- Innermost of five heat shields over a vacuum oven's work space; the same part also serves under it. Datum: the middle pin; u runs to the back, v across.
- **Heat:** strips at about 1,130 °C lie 13.5 away. No carbon or metal vapour may reach the work. No air when hot.
- **Next shield:** 488 × 510, centred at u = 11, its face 5 further out. A 4.5 spacer parts the two at the pin.
- **Pin:** 8, with a head of 16 on the hot side.
- **Heater posts:** twelve of 8, with collars of 14 on the hot side, at (−205, 0), (−205, ±128), (205, ±64), (0, ±32), (0, ±96), (0, ±160) and (175, 160).
- **Hearth posts:** four of 16 at (±160, ±205), under the work only.
- **Room:** u −240 to 262, v ±262.
- 50 a year.

This shield faces the heaters directly, so it must stay stiff near 1,100 °C and give off no vapour. Stainless steel would lose chromium there; molybdenum doesn't. I laser-cut it from 0.5 foil.

Four edges, folded outward to 5, set the distance to the next shield and stiffen the foil without separate spacers at the rim. The inside bend radius is 1, twice the thickness, because molybdenum cracks in sharp folds. The corners are cut free. At 482 × 504, the edges stand 3 inside those of the next shield, on whole metal.

A round hole of 8.4 fixes the middle, and the foil grows outward from it. The heater posts pass through slots of 13 × 8.4 that point at the pin. The farthest post is 242 away: 242 × 5.5 × 10⁻⁶ × 1,100 = 1.5 of growth, with 2.5 free.

Four slots of 26 × 21 clear the hearth posts. Over the work they stay empty and let gas out of the hot zone, so one part serves both places.

The part in CadQuery (millimetres):

```python
"""Roof hot shield."""

import math
import cadquery as cq

SHIELD_R = 262
SHIELD_T = 0.5
SHIELD_PITCH = 5
HOT_SHIELDS = 2
CAGE_FRONT = 240
SHIELD_GAP = 4  # free at every edge of a pack, as its stainless shields heat up and grow before the cage does
SHIELD_US = (SHIELD_GAP - CAGE_FRONT, SHIELD_R - SHIELD_GAP)
ROOF_HALF = SHIELD_R - SHIELD_GAP
SHIELD_STEP = 3  # a molybdenum shield stands on its folded edges, so far inside those of the next
SPACER_BORE = 8.4
LEG_PITCH = 64
TURN_U = 205
OUTER_V = 2.5 * LEG_PITCH
LINK_POST_U = 175
WALL_SLOT = (13, SPACER_BORE)
HEARTH_POSTS = [(u, v) for v in (-205, 205) for u in (-160, 160)]
HEARTH_SLOT = (26, 21)


def span(size):
    return -size / 2, size / 2


def channel(plane, width, depth, t, radius):
    w, r = width / 2, radius + t
    return (
        cq.Workplane(plane)
        .moveTo(-w, depth)
        .lineTo(-w, r)
        .tangentArcPoint((r - w, 0), relative=False)
        .lineTo(w - r, 0)
        .tangentArcPoint((w, r), relative=False)
        .lineTo(w, depth)
        .lineTo(w - t, depth)
        .lineTo(w - t, r)
        .tangentArcPoint((w - r, t), relative=False)
        .lineTo(r - w, t)
        .tangentArcPoint((t - w, r), relative=False)
        .lineTo(t - w, depth)
        .close()
    )


def tray(length, width, depth, t, radius):
    """A sheet on z = 0 with four edges folded up and relieved corners."""
    relief = radius + 1.5 * t
    ends = channel("XZ", length, depth, t, radius).extrude(width / 2 - relief, both=True)
    sides = channel("YZ", width, depth, t, radius).extrude(length / 2 - relief, both=True)
    return ends.union(sides)


TURN_POSTS = [(TURN_U if k % 2 else -TURN_U, k * LEG_PITCH) for k in range(-2, 3)]
ROOF_POSTS = [*TURN_POSTS, *((0, k * LEG_PITCH - OUTER_V) for k in range(6)), (LINK_POST_U, OUTER_V)]
ROOF_SLOTS = [(*p, *WALL_SLOT) for p in ROOF_POSTS]
layer = 0

# The roof's shields serve the floor too; in the roof the slots for the hearth posts vent the hot zone
us, vs = SHIELD_US, span(2 * ROOF_HALF)
slots = [*ROOF_SLOTS, *((*p, *HEARTH_SLOT) for p in HEARTH_POSTS)]
length, width = (b - a - 2 * SHIELD_STEP * (HOT_SHIELDS - layer) for a, b in (us, vs))
pan = tray(length, width, SHIELD_PITCH, SHIELD_T, 2 * SHIELD_T).translate((sum(us) / 2, 0, 0))

# Slots point at the pin's hole, so that the sheet can grow when hot.
openings = cq.Workplane("XY").circle(SPACER_BORE / 2)
for x, y, slot_length, slot_width in slots:
    openings = openings.moveTo(x, y).slot2D(slot_length, slot_width, math.degrees(math.atan2(y, x)))

result = pan.cut(openings.extrude(SHIELD_PITCH))
```
